Steam in a whistling kettle pushes its lid up with about 13 N, and something has to hold the lid down yet let go at a pull of less than 30 N. The lid sits on the flat top of a steel ring, which is the datum: the ring has a bore of 107 mm and a rounded bead 1.9 mm thick, and the lid's plug goes 15 mm down through it, with two opposite notches 14 mm wide. An M4 screw on the axis clamps whatever is used against a face 9.7 mm above the datum. It works in steam, is pressed in and pulled out several times a day by hand, and 30,000 are wanted a year.

A snap that works several thousand times in steam asks for stainless spring strip. I use hard 301, 0.4 mm thick, blanked and bent on a multi-slide, with bend radii of at least 1.6 mm, four thicknesses, so that it doesn't crack.

A flat back lies under the screw, and at each end a leg 12 mm wide goes down inside a notch and doubles back up as a hairpin. The hairpin gives the length to flex. It ends level with the plug.

Each nose stands 0.75 mm outside the ring's bore. Below it a long slope leads it in. Above it a ramp at 35° to the vertical presses under the bead and draws the lid down, and the same ramp lets it slip out on a firm pull.

The legs are bent 8° further out when free, for preload. I expect 14 to 18 N of hold dry and 12 N wet, to be tested; when wet, the lid's own weight has to make up the rest. Flanges 83 mm long stiffen the back.

The part in OpenSCAD (millimetres):

```openscad
// Lid grip. A channel held by the screw, with a hairpin leg at each end, as it sits: the ramps press under the ring's bead.
// The origin is on the axis at the underside of the back, 9.35 mm above the datum, with Z up.

$fn = 96;
eps = 0.01;

FOIL = 0.4; // thickness of the stainless strip
GRIP_W = 12;
GRIP_R = 1.6;
GRIP_FLATS = [43.15, 20.7, 11, 3.5]; // half the back, stem, lead-in, holding ramp
GRIP_BENDS = [-90, 150, 65];
FLANGE_L = 83; // they stiffen the back
FLANGE_H = 2.5;
FLANGE_R = 2.4;
WASHER_BORE = 4.3;

// The stations that a move adds after the station [x, y, heading].
function edge(start, move) =
    is_list(move)
    ? let (
        angle = move[1],
        radius = sign(angle) * move[0],
        cx = start[0] - radius * sin(start[2]),
        cy = start[1] + radius * cos(start[2]),
        steps = ceil($fn * abs(angle) / 360)
    )
    [for (i = [1:steps])
        let (way = start[2] + angle * i / steps)
        [cx + radius * sin(way), cy - radius * cos(way), way]]
    : [[start[0] + move * cos(start[2]), start[1] + move * sin(start[2]), start[2]]];

// A smooth line from the origin along x, as [x, y, heading] stations.
// Each move is a straight (its length) or a bend [radius, degrees to the left].
function contour(moves, i = 0, stations = [[0, 0, 0]]) =
    i == len(moves)
    ? stations
    : contour(moves, i + 1, concat(stations, edge(stations[len(stations) - 1], moves[i])));

// The section of a sheet that lies to the left of a contour, with its mirror image.
module sheet_section(moves, thickness) {
    stations = contour(moves);
    near = [for (s = stations) [s[0], s[1]]];
    far = [for (i = [len(stations) - 1:-1:0])
        let (s = stations[i])
        [s[0] - thickness * sin(s[2]), s[1] + thickness * cos(s[2])]];

    for (side = [0, 1])
        mirror([side, 0])
            polygon(concat(near, far));
}

leg = [
    GRIP_FLATS[0],
    for (i = [0:len(GRIP_BENDS) - 1])
        each [[GRIP_BENDS[i] > 0 ? GRIP_R + FOIL : GRIP_R, GRIP_BENDS[i]], GRIP_FLATS[i + 1]]
];
flange = [GRIP_W / 2, [FLANGE_R, -90], FLANGE_H];

module legs() {
    rotate([90, 0, 0])
        linear_extrude(GRIP_W, center = true)
            sheet_section(leg, FOIL);
}

module flanges() {
    rotate([90, 0, 90])
        linear_extrude(FLANGE_L, center = true)
            sheet_section(flange, FOIL);
}

module bore() {
    translate([0, 0, -eps])
        cylinder(d = WASHER_BORE, h = FOIL + 2 * eps);
}

difference() {
    union() {
        legs();
        flanges();
    }
    bore();
}
```
